A radio whip leaves a satellite's aluminium wall and must not touch it. Design the piece between the two.

The whip is a springy wire 1 mm in diameter. It passes through a 3 mm hole in two layers, 5.3 mm thick together. Inside, a crimped ferrule, 2 mm in diameter, bears on the end of your piece and takes the coax; it has to stay at least 1.5 mm clear of the metal. The whip is pushed into your piece from the ferrule's end, and both are then bonded into the hole from the outside.

For launch the whip is bent over and tied down, which puts up to 0.1 N m on its root. The piece works in vacuum and sunlight. We need four a year.

It must insulate and hold a bent wire, in a shape too small and too few for a mould. Sintered PA12 does both.

A shank of 2.9 mm goes into the 3 mm hole, which leaves room for the bond line. With a 1.1 mm bore for the whip, 0.9 mm of nylon stands between wire and wall. The shank is 7.3 mm long, so it comes out 2 mm past the metal and keeps the ferrule that far away.

Outside, a stepped foot, 7 x 3 mm at its base and 1.8 mm high, stops the piece at the right depth and lengthens the grip on the wire to 9.1 mm. A stiff pin would then press with about 6 x 100 / (1 x 9.1²) = 7 MPa at the ends of the bore. The whip is springy, so its load gathers at the outer end, where the nylon yields a little, at about 45 MPa. Two lengths of 1.5 mm, pressed opposite ways, then hold 45 x 1 x 1.5² = 101 N mm, so about 3 mm of the 9.1 mm carries the wire. A 0.3 mm chamfer leads the shank in. Sintering is only true to about 0.2 mm and leaves powder caked in so narrow a bore, so the bore is drilled to 1.1 mm afterwards and the shank dressed until it slides into a 3 mm hole.

The model, in CadQuery:

```python
"""Antenna insulator."""

import cadquery as cq

ANTENNA_D = 1
ANTENNA_FOOT = [(7, 3, 0.7), (6.2, 2.2, 1.8)]  # two steps: width, height, thickness
FEED_D = 3
FEED_LENGTH = 7.3
LEAD_IN = 0.3

insulator = cq.Workplane("XY").circle((FEED_D - 0.1) / 2).extrude(-FEED_LENGTH)
insulator = insulator.faces("<Z").edges().chamfer(LEAD_IN)
for step in ANTENNA_FOOT:
    insulator = insulator.union(
        cq.Workplane("XY").box(*step, centered=(True, True, False))
    )

result = (
    insulator.faces(">Z")
    .workplane(origin=(0, 0, 0))
    .hole(ANTENNA_D + 0.1)
)
```
